Each of these holds a lamp's window in the side of a round camera housing on an outdoor robot.
- Housing: 168 outside, 150 inside, with a round port of 36 through its wall.
- Window: frosted glass, 16 across and 2 thick; it must be sealed in.
- Lamp: a lens of 16, whose front lies 12 in from the housing's outermost line, on the port's axis.
- Nothing may stand out of the housing's round surface, where it could catch or be pried off.
- Cameras look out of the ports on either side, so it must not glint.
- Rain, sun, and the odd wipe with a cloth.
- Four a robot, 400 a year.

The piece is a thick round washer with a step, so it is turned from aluminium bar and parted off. At 400 a year that needs no tool.

It is 35.8 across, which leaves 0.1 all round in the port for sealant. Its flat face sits 2 in from the housing's outermost line. The round wall has dropped by 1.95 at the port's edge, so the face lies just inside it there and stands out nowhere.

It is 6 deep. Its back then lies 8 in, 4 short of the lamp's lens.

The window drops into a seat of 16.2 × 2 and ends flush. Behind it the bore is 13, which leaves a ledge of 1.6 all round to bond the glass on. That covers the lens's rim, and lets out the light of its middle.

Matt black paint keeps glare out of the cameras beside it. The rim between its chamfers, and the port's wall from 2 in, are masked and stay bare: a film of 0.05 on each would fill the 0.1 that the sealant needs. In front of the face the port's wall shows, up to 2 deep, so there it is painted with the housing: bare, it would glint. Both outer edges have a 0.5 chamfer, which helps it into the port.

The part in build123d (millimetres):

```python
"""Port bezel. Its outer face lies at z = 0, 2 in from the housing's outermost line, and z points out of the housing."""

from build123d import *

PORT_D = 36
PORT_DEPTH = 6
LAMP_GLASS = 16
GLASS_T = 2


def turned(*profile, mode=Mode.ADD):
    """Revolves a profile of (diameter, z) about z; a third number chamfers that corner."""
    points, outline = [Vector(p[0] / 2, p[1]) for p in profile], []
    for k, (point, corner) in enumerate(zip(points, profile)):
        beside = (points[k - 1], points[(k + 1) % len(points)])
        outline += [point + (other - point).normalized() * corner[2] for other in beside] if len(corner) > 2 else [point]
    with BuildSketch(Plane.XZ) as section:
        Polygon(*outline, align=None)
    revolve(section.sketch, Axis.Z, mode=mode)


glass = LAMP_GLASS
mouth = 13
throat = 13

with BuildPart() as bezel:
    turned((throat, -PORT_DEPTH), (PORT_D - 0.2, -PORT_DEPTH, 0.5), (PORT_D - 0.2, 0, 0.5), (glass + 0.2, 0), (glass + 0.2, -GLASS_T), (mouth, -GLASS_T), *[(throat, 0.8 - PORT_DEPTH)] * (mouth > throat))

result = bezel.part
```
